When a carrier's deck is off for service, its controller board lies open to dropped screws and tools. A cover is needed over the board's components, but every cable must come off with the cover in place.

- Datum: middle of the board, at the floor of the aluminium tray that holds it. The tray is 200 mm wide.
- The board is 150 mm across and 100 mm along. Its top is 9.6 mm above the tray, and components rise up to 9 mm more.
- Plugs stand in two rows along the 150 mm sides, covering 40 to 46 mm from the middle.
- The tray has M4 threads 91 mm to each side and 20 mm ahead and behind.
- The deck's underside is 95 mm above the tray.
- A hand may lean on it with 100 N.
- 200 a year.

The plugs settle the width. At 68 mm, the cover ends 34 mm from the middle and leaves 6 mm to each row, so fingers reach every plug while the middle of the board stays roofed.

It is a top hat with four bends, laser cut from 2 mm 5052 aluminium and tumbled to take off the sharp edges that a fitter's hands would meet. The side walls stand 156 mm apart inside, 3 mm clear of the board at each end. The roof's underside is 31 mm above the tray, about 12 mm over the tallest component, and its top at 33 mm stays well below the deck.

A 100 N push in the middle gives 100 x 158 / 4 = 4 N·m, or 87 MPa in the roof, under half the alloy's yield. Four 4.5 mm holes in the feet take the M4 screws.

CAD program (CadQuery, mm):

```python
"""Controller cover."""

import cadquery as cq

CLEAR = {3: 3.4, 4: 4.5, 5: 5.5, 6: 6.6, 8: 9}  # ISO 273 medium
STRIP_CORNER = 4  # free corners of bent strips
CRADLE_T = 2
CRADLE_W = 200
COVER_W, COVER_H, COVER_HALF, COVER_SCREWS = 68, 32, 79, (182, 40)

# faces of the sheet, half a thickness either side of its middle line
X_IN, X_OUT = COVER_HALF - CRADLE_T / 2, COVER_HALF + CRADLE_T / 2
Z_IN, Z_OUT = COVER_H - CRADLE_T / 2, COVER_H + CRADLE_T / 2


def bend_edges(body, *corners):
    """The edges across the strip at the given (x, z) corners, on both sides of the cover."""
    return body.edges("|Y").filter(
        lambda e: any(
            abs(abs(e.Center().x) - x) < 0.01 and abs(e.Center().z - z) < 0.01
            for x, z in corners
        )
    )


cover = (
    cq.Workplane("XZ")
    .polyline([
        (-CRADLE_W / 2, 0),
        (-X_IN, 0),
        (-X_IN, Z_IN),
        (X_IN, Z_IN),
        (X_IN, 0),
        (CRADLE_W / 2, 0),
        (CRADLE_W / 2, CRADLE_T),
        (X_OUT, CRADLE_T),
        (X_OUT, Z_OUT),
        (-X_OUT, Z_OUT),
        (-X_OUT, CRADLE_T),
        (-CRADLE_W / 2, CRADLE_T),
    ])
    .close()
    .extrude(COVER_W / 2, both=True)
)

# the inside radius is one thickness
cover = bend_edges(cover, (X_OUT, CRADLE_T), (X_IN, Z_IN)).fillet(CRADLE_T)
cover = bend_edges(cover, (X_IN, 0), (X_OUT, Z_OUT)).fillet(2 * CRADLE_T)

cover = cover.edges("|Z").edges("<X or >X").fillet(STRIP_CORNER)

screws = (
    cq.Workplane("XY")
    .rarray(*COVER_SCREWS, 2, 2)
    .circle(CLEAR[4] / 2)
    .extrude(CRADLE_T)
)

result = cover.cut(screws)
```
